- What it does: holds up a robot's head above its shoulders and guides one cable to it.
- Datum: top face of the 8 mm steel shoulder bar, on the neck's axis.
- Below: the bar, with a 24 mm cable hole on the axis. Screw heads on it begin 33 mm from the axis.
- Above: a 4 mm steel disc, 64 mm across, whose underside lies at z = 99. It has a 20 mm cable hole on the axis and M4 threads on a 36 mm square, whose screws reach 1 mm below it.
- Load: a guest pushes the head with 100 N at z = 252, from any side.
- Hidden under a plastic neck; dry.
- 300 a year, all the same length.

A push can come from any side, and a cable must run up the middle, so a round tube suits both. It is sawn from 30 × 2 mm stock in S235, which welds to the bar and the disc. The three are powder coated together.

The push gives 100 N × 252 mm = 25 N m at the bar. The tube's section modulus is 1,155 mm³, so the stress is 22 MPa, a tenth of the yield.

The 26 mm bore clears the bar's 24 mm hole all round, so no edge stands in the cable's way. The outside, 15 mm from the axis, leaves the M4 threads free: they lie 25 mm out. The length is 99 mm, cut square at both ends, because the disc's height sets the height of the head.

CAD program (FreeCAD, mm):

```python
"""Neck tube."""

import FreeCAD as App
import Part
from FreeCAD import Vector

NECK_TOP = 1306
NECK_FLOAT = 5
FRAME_T = 6
COLUMN_TOP = 1194
SHOULDER_T = 8
SHOULDER_TOP = COLUMN_TOP + FRAME_T + SHOULDER_T
NECK_D = 30
NECK_PLATE_T = 4
HEAD_FRAME_Z = NECK_TOP + NECK_FLOAT
NECK_PLATE_Z = HEAD_FRAME_Z - NECK_PLATE_T
TUBE_WALL = 2

length = NECK_PLATE_Z - SHOULDER_TOP
outer = Part.makeCylinder(NECK_D / 2, length)
inner = Part.makeCylinder(NECK_D / 2 - TUBE_WALL, length)

result = outer.cut(inner)
Part.show(result)
```
